- A small drone holds its height by air pressure. This piece covers the pressure sensor so that gusts from the propellers do not reach it directly, while slow changes of pressure do.
- It lies on an adhesive ring, 6.8 mm outside and 3.8 mm inside, that surrounds the sensor and stands higher than it.
- Above the ring, 4 mm of height is free.
- No load except its own weight and the moving air; dry rooms.
- Nothing sticky may lie over the sensor's port.
- 50,000 a year.

Pressure must pass and gusts must not, which calls for open-cell foam; closed cells would seal the sensor off. The strip has no skin and no adhesive of its own, because the ring below already holds it and glue over the port would block it.

A plain disc does the job, cut on a steel-rule die. At 6.8 mm it covers the ring to its edge and so uses the full 1.5 mm width of adhesive. It is 2 mm thick, half of the free height, so nothing above presses it down toward the sensor.

The model, in CadQuery:

```python
"""Barometer foam. Open-cell foam with no adhesive of its own: the barometer breathes through it."""

import cadquery as cq

FOAM_D = 6.8
FOAM_T = 2

result = cq.Workplane("XY").circle(FOAM_D / 2).extrude(FOAM_T)
```
